This plate joins one end of a moving cross-beam to its rail. This rail guides the gantry; the far one follows. Origin: rail centreline, midway between two carriages; x outward, y rearward, in mm.

- Carriages: 48 wide, 84 long, at y ±58, each with four M6 on 35 x 35.
- Below, 3 under the carriage tops: ball nut bracket, M6 at x 33 and 63, y -60 and -32, 8 mm dowel at (48, -46); scale reader, M4 at x 75.5, y -49 and -31.
- On top: beam, M8 at x 0, 36 and 64, y 84, 8 mm dowels at x -12 and 68, y 60; motor mount, M6 at x 71, y ±19, 8 mm dowel at (52, 0); end stop, M8 at x 0 and 18, y -57.

The gantry weighs 56 kg and accelerates at 10 m/s². Hitting the buffers puts 6 kN along y on the bracket. 300 a year.

Everything bolts to two faces, so this is a plate, 110 x 205, milled from 6061-T6 in two set-ups and anodised. It weighs about 1.3 kg; steel would add 2.4 kg to what the drives accelerate.

Over the carriages it is 20 thick. The M6 screws grip 13 mm there and their heads take 6, so they end 1 mm below the top, and beam and end stop sit flat over them.

Outside the carriages it is 23 thick. The 3 mm step reaches down to the nut bracket and the reader, and its edge is a shoulder that lies against both carriages' outer sides without play. That squares the gantry to the guiding rail.

The screws into the parts below go in from the top, counterbored. Threads for beam, mount and stop run right through, at least 20 deep. The beam and mount dowels are pressed in here; the bracket's slides in, and takes the buffer load with four M6 screws.

The part in build123d (millimetres):

```python
"""Left carrier. The brief's origin lies at x = -552, y = 20 here, and outward is -x; z is the height above the floor, with the carriages' tops at 1025. The plate is drawn at +x and mirrored at the end."""

from functools import cache
from build123d import *

UP = (0, 0, 1)
DOWN = (0, 0, -1)
RIGHT = (1, 0, 0)
AFT = (0, 1, 0)
ADD, CUT = Mode.ADD, Mode.SUBTRACT
SIDES = (-1, 1)
THREAD_PITCH = {2.5: 0.45, 3: 0.5, 4: 0.7, 5: 0.8, 6: 1, 8: 1.25, 30: 3.5}
CLEARANCE_D = {2.5: 2.9, 3: 3.4, 4: 4.5, 5: 5.5, 6: 6.6, 8: 9}
COUNTERBORE_D = {2.5: 5.5, 3: 6.5, 4: 8, 5: 10, 6: 11, 8: 15}
CAP = "ISO4762"
SUNK = "ISO10642"
LEAD_IN = 0.4  # chamfer at the mouth of a seat
DOWEL_PLAY = 0.03
DOWEL_GRIP = -0.01


def row(count, pitch, middle=0):
    return [middle + (k - (count - 1) / 2) * pitch for k in range(count)]


SHEET = 2
HALF = 650
MOUTH_LEFT, MOUTH_RIGHT = -465, 325  # opening for the hoods and feeders
MOUTH_X, MOUTH_HALF = (MOUTH_LEFT + MOUTH_RIGHT) / 2, (MOUTH_RIGHT - MOUTH_LEFT) / 2
POST_YS = (-354, 270)
POST_T = 8
POST_X = HALF - SHEET - POST_T
BRACKET_Y = 594
HINGE_Y = 354
TRAY_Z = 130
PARTING = 634
DECK = 640
SHOULDER, RIDGE, STOCK = 950, 985, 4
FEET = [(s * 583, y) for s in SIDES for y in (-610, 565)]
Y_FRONT = -293
Y_BUFFER_L = 40
X_BUFFER_Y = -37
Y_RAIL_W = 23
Y_BLOCK_W = 48
Y_RAIL_X, Y_RAIL_MID, Y_RAIL_L, Y_BLOCKS = 552, 77, 940, (-38, 78)
Y_SCREW_X = 600
Y_SCREW_Z = 990
Y_NUT_Y = -62
Y_NUT_FLANGE = 10
Y_FIXED_Y = Y_FRONT + Y_NUT_Y - Y_NUT_FLANGE - Y_BUFFER_L - 8
Y_MOTOR_Y = Y_FIXED_Y - 92
Y_SCALE_X = 627.5
Y_READER_Y = -20
CARRIER_X, CARRIER_LOW, CARRIER_Z, CARRIER_TOP = 526, 1022, 1025, 1045
BEAM_DEPTH = 125
BEAM_FOOT = 1062
X_PULLEY_X = 570
X_PULLEY_Y = 20
X_EAR_T = 14
WASHER_T = 1.6
X_JACK_X = 34
FRONT_RAIL_Y = -300
BOARD_W = 250
RAIL_GAP = BOARD_W + 1
RAIL_T = 12
STAND_X = 420
STAND_T = 20
SADDLE_T = 35
SADDLE_Y = FRONT_RAIL_Y + RAIL_GAP + RAIL_T
STAND_YS = (FRONT_RAIL_Y - RAIL_T, SADDLE_Y + SADDLE_T)  # inner faces
TABLE_Y = -175
BANK_YS = (-375, 249)
BANK_CHEEK_X = 365
CAMERA_AT = (130, 119)
CHANGER_AT = (-220, 104)
FRAME_EARTH = Pos(372, -500, DECK)


def block(x0, x1, y0, y1, z0, z1, mode=ADD):
    with Locations((min(x0, x1), min(y0, y1), min(z0, z1))):
        Box(abs(x1 - x0), abs(y1 - y0), abs(z1 - z0), align=Align.MIN, mode=mode)


def across(axis, at):
    """The sketch plane square to an axis: (y, z) for x, (x, z) for y, (x, y) for z."""
    return {"x": Plane.YZ.offset(at), "y": Plane.XZ.offset(-at), "z": Plane.XY.offset(at)}[axis]


def oblong(u0, u1, v0, v1, radius=0):
    return [(u0, v0, radius), (u1, v0, radius), (u1, v1, radius), (u0, v1, radius)]


def outline(plane, corners):
    """A sketch through corners (u, v) or (u, v, radius)."""
    with BuildSketch(plane) as sketch:
        Polygon(*[c[:2] for c in corners], align=None)
        for c in corners:
            if c[2:] and c[2]:
                fillet(sketch.vertices().sort_by_distance((*c[:2], 0))[0], c[2])
    return sketch.sketch


def prism(axis, start, end, corners, mode=ADD):
    way = {"x": RIGHT, "y": AFT, "z": UP}[axis]
    extrude(outline(across(axis, min(start, end)), corners), amount=abs(end - start), dir=way, mode=mode)


def revolved(profile, places):
    """A profile of (radius, z), revolved about the z axis of each place."""
    body = Solid.revolve(outline(Plane.XZ, profile).face(), 360, Axis.Z)
    return [body.moved(place) for place in places]


def aimed(starts, way):
    return [Plane(start, z_dir=way).location for start in starts]


def stepped(*steps, hole=0):
    """A profile from (diameter, from z, to z) steps."""
    return [(hole / 2, steps[0][1]), *dict.fromkeys(p for d, z0, z1 in steps for p in ((d / 2, z0), (d / 2, z1))), (hole / 2, steps[-1][2])]


def grid(us, vs):
    return [(u, v) for u in us for v in vs]


def within(places, inner):
    return [place * each for place in places for each in inner]


class Bolts:
    """A set of like screws: their heads bear at seats, their shanks point along way, and the tapped piece begins grip further on."""

    def __init__(self, m, length, grip, way, seats, kind=CAP):
        self.m, self.length, self.grip, self.kind = m, length, grip, kind
        self.places = aimed(seats, -Vector(way))

    def at(self, places):
        twin = Bolts(self.m, self.length, self.grip, UP, [], self.kind)
        twin.places = within(places, self.places)
        return twin

    def ends(self):
        """Where the tapped piece begins: the seats of nuts."""
        return [place * Pos(0, 0, -self.grip) for place in self.places]

    def threads(self, depth):
        """The tapped holes that a bought unit has for them."""
        ends = [[(place * Pos(0, 0, -z)).position for z in (self.grip, self.grip + depth)] for place in self.places]
        return [thread(False, self.m, THREAD_PITCH[self.m], *pair) for pair in ends]


def thread(male, d, pitch, start, end):
    return {"male": male, "d": d, "pitch": pitch, "from": list(start), "to": list(end)}


def clearance(*sets, sink=0):
    """Clearance holes, counterbored sink deep, or countersunk."""
    holes = []
    for b in sets:
        r = CLEARANCE_D[b.m] / 2
        if b.kind == SUNK:
            mouth = [(r, r - 1.125 * b.m), (1.125 * b.m, 0), (0, 0)]
        elif sink:
            head = COUNTERBORE_D[b.m] / 2
            mouth = [(r, 0), (head, 0), (head, sink), (0, sink)]
        else:
            mouth = [(r, 0), (0, 0)]
        holes += revolved([(0, -b.grip), (r, -b.grip), *mouth], b.places)
    add(holes, mode=CUT)


def tapped(*sets, through=0):
    """Tapped holes: right through so much, or blind with the core drill's run-on."""
    holes = []
    for b in sets:
        pitch = THREAD_PITCH[b.m]
        end = b.length + 2 * pitch
        steps = [(b.m, -b.grip - through, -b.grip)] if through else [(b.m - pitch, -end - 2 * pitch, -end), (b.m, -end, -b.grip)]
        holes += revolved(stepped(*steps), b.places)
    add(holes, mode=CUT)


class Dowels:
    """A set of like dowel pins: each is pressed grip deep into one piece at a seat, and points along way into a slip fit in the other."""

    def __init__(self, d, length, grip, way, seats):
        self.d, self.length, self.grip, self.places = d, length, grip, aimed(seats, way)

    def at(self, places):
        twin = Dowels(self.d, self.length, self.grip, UP, [])
        twin.places = within(places, self.places)
        return twin

    def feet(self):
        return [place * Pos(0, 0, -self.grip) for place in self.places]


def reamed(*sets, slip=False, through=0):
    """The dowels' holes, with lead-ins: a press fit or a slip fit, right through so much or blind."""
    holes = []
    for pins in sets:
        r, sign = (pins.d + (DOWEL_PLAY if slip else DOWEL_GRIP)) / 2, 1 if slip else -1
        depth = sign * (through or (pins.length - pins.grip if slip else pins.grip) + 1)
        holes += revolved([(0, 0), (r + LEAD_IN, 0), (r, sign * LEAD_IN), (r, depth), (0, depth)], pins.places)
    add(holes, mode=CUT)


def piece(entry):
    def mark(build):
        build = cache(build)
        build.title = build.__name__.removeprefix("make_").replace("_", " ").capitalize()
        build.entry = entry if "bought" in entry else {"folder": build.__name__.removeprefix("make_"), **entry}
        return build
    return mark


def made(material, finish, **more):
    return piece({"material": material, "finish": finish, **more})


ALLOY = ("aluminium 6061-T6", "anodised aluminium")
TURNED = Rot(0, 0, 180)
Y_CARRIAGES = [Pos(s * Y_RAIL_X, y, RIDGE) * Rot(0, 0, 90) for s in SIDES for y in Y_BLOCKS]
Y_NUTS = [Pos(s * Y_SCREW_X, Y_NUT_Y, Y_SCREW_Z) for s in SIDES]
Y_READERS = [Pos(s * Y_SCALE_X, Y_READER_Y, CARRIER_LOW) for s in SIDES]
X_DRIVES = [Pos(s * X_PULLEY_X, X_PULLEY_Y) for s in SIDES]
X_MOUNTS = [drive * Rot(0, 0, 90 - 90 * s) for drive, s in zip(X_DRIVES, SIDES)]
X_STOPS = [Pos(s * CARRIER_X, X_BUFFER_Y, CARRIER_TOP) * Rot(0, 0, 90 - 90 * s) for s in SIDES]
STANDS = [Pos(s * STAND_X, y) * turn for y, turn in zip(STAND_YS, (Pos(), TURNED)) for s in SIDES]
TABLE = Pos(0, TABLE_Y)
BANKS = [Pos(MOUTH_X, BANK_YS[0]), Pos(MOUTH_X, BANK_YS[1]) * TURNED]
BANK_CHEEKS = [Pos(s * BANK_CHEEK_X, 0) for s in SIDES]
BANK_PLUGS = [Pos(x, -595, DECK) for x in (-273, -7)]
CAMERA, CHANGER = Pos(*CAMERA_AT, DECK), Pos(*CHANGER_AT)
HOODS = [Pos(MOUTH_X, -HINGE_Y), Pos(MOUTH_X, HINGE_Y) * TURNED]
PILLAR_BRACKETS = within(HOODS, [Pos(s * (MOUTH_HALF + SHEET), HINGE_Y - BRACKET_Y) * Rot(0, 0, 90 + 90 * s) for s in SIDES])
OVER_FRAME = HALF - SHEET
Y_BLOCK_BOLTS = Bolts(6, 20, 13, DOWN, [(x, y, 53) for x, y in grid(row(2, 35), row(2, 35))])
Y_BRACKET_BOLTS = Bolts(6, 25, 13, DOWN, [(x, y, CARRIER_LOW + 13 - Y_SCREW_Z) for x, y in grid(row(2, 30), (22, 50))])
Y_READER_BOLTS = Bolts(4, 25, 17, DOWN, [(0, y, 17) for y in row(2, 18)])
BEAM_BOLTS = Bolts(8, 35, BEAM_FOOT - CARRIER_TOP, DOWN, [(s * x, 104, BEAM_FOOT) for s in SIDES for x in (552, 588, 616)])
X_MOUNT_SLOTS = [(53, y) for y in row(2, 38)]
X_MOUNT_BOLTS = Bolts(6, 30, X_EAR_T + WASHER_T, DOWN, [(x, y, CARRIER_TOP + X_EAR_T + WASHER_T) for x, y in X_MOUNT_SLOTS])
X_STOP_BOLTS = Bolts(8, 50, 35, DOWN, [(x, 0, 35) for x in (26, 44)])
Y_BRACKET_PIN = Dowels(8, 24, 10, UP, [(0, 36, CARRIER_LOW - Y_SCREW_Z)])
BEAM_PINS = Dowels(8, 24, 12, UP, [(s * x, 80, CARRIER_TOP) for s in SIDES for x in (540, 620)])
X_JACK_PIN = Dowels(8, 24, 12, UP, [(X_JACK_X, 0, CARRIER_TOP)])


def flipped(side, x0, x1):
    return sorted((side * x0, side * x1))


def pad_limits(place, width, depth):
    x, y, _ = place.position
    return x - width / 2, x + width / 2, y - depth / 2, y + depth / 2


DECK_PADS = [pad_limits(place, *size) for places, size in ((within(within(BANKS, BANK_CHEEKS), [Pos(0, -56)]), (80, 196)), (within(STANDS, [Pos(0, -STAND_T / 2)]), (118, 34)), ([TABLE], (304, 64)),
                                                           (BANK_PLUGS, (86, 34)), ([CAMERA], (178, 118)), (within([CHANGER], [Pos(s * 168, 32) for s in SIDES]), (44, 144)), ([FRAME_EARTH], (30, 30)),
                                                           (within(PILLAR_BRACKETS, [Pos(15, 0)]), (48, 38))) for place in places]
RIDGE_FRONT = Y_RAIL_MID - Y_RAIL_L / 2 - 4
FRAME_SEATS = [("+Z", (x0 - 2, x1 + 2, y0 - 2, y1 + 2, DECK, DECK + STOCK)) for x0, x1, y0, y1 in DECK_PADS]
FRAME_SEATS += [("-Z", (x - 50, x + 50, y - 52, y + 52, TRAY_Z - STOCK, TRAY_Z)) for x, y in FEET]
for s, way in zip(SIDES, ("-X", "+X")):
    FRAME_SEATS += [("+Z", (*flipped(s, Y_RAIL_X - Y_RAIL_W / 2, Y_RAIL_X + 24), RIDGE_FRONT - 11, 570, RIDGE, RIDGE + STOCK))]  # leaves a shoulder inside the rail
    FRAME_SEATS += [("+Z", (*flipped(s, 573, 638), Y_MOTOR_Y - 10, 570, SHOULDER, SHOULDER + STOCK)),
                    ("+Z", (*flipped(s, 515, 590), Y_MOTOR_Y - 8, RIDGE_FRONT - 2, SHOULDER, SHOULDER + STOCK)), (way, (*flipped(s, OVER_FRAME, OVER_FRAME + 5), -635, 635, 560, 640))]
    FRAME_SEATS += [(way, (*flipped(s, POST_X, POST_X + 8), y - 34, y + 34, PARTING, 935)) for y in POST_YS]


def carrier(play):
    """Lies on two carriages, with a shoulder beside them."""
    with BuildPart() as plate:
        prism("z", CARRIER_LOW, CARRIER_TOP, oblong(CARRIER_X, 636, -80, BEAM_DEPTH, 5))
        block(CARRIER_X, Y_RAIL_X + Y_BLOCK_W / 2 + play, -80, BEAM_DEPTH, CARRIER_LOW, CARRIER_Z, CUT)
        clearance(Y_BLOCK_BOLTS.at(Y_CARRIAGES[2:]), Y_BRACKET_BOLTS.at(Y_NUTS[1:]), Y_READER_BOLTS.at(Y_READERS[1:]), sink=10)
        tapped(BEAM_BOLTS, X_MOUNT_BOLTS.at(X_MOUNTS[1:]), X_STOP_BOLTS.at(X_STOPS[1:]), through=CARRIER_TOP - CARRIER_LOW)
        reamed(BEAM_PINS, X_JACK_PIN.at(X_MOUNTS[1:]))
        reamed(Y_BRACKET_PIN.at(Y_NUTS[1:]), slip=True)
    return plate.part


CARRIER_PLAYS = (0, 0.5)  # the left rail is the master; the right carrier finds its place from the beam


def mirrored(part, plane=Plane.YZ):
    with BuildPart() as twin:
        mirror(part, about=plane)
    return twin.part


@made(*ALLOY)
def make_left_carrier():
    return mirrored(carrier(CARRIER_PLAYS[0]))


result = make_left_carrier()
```
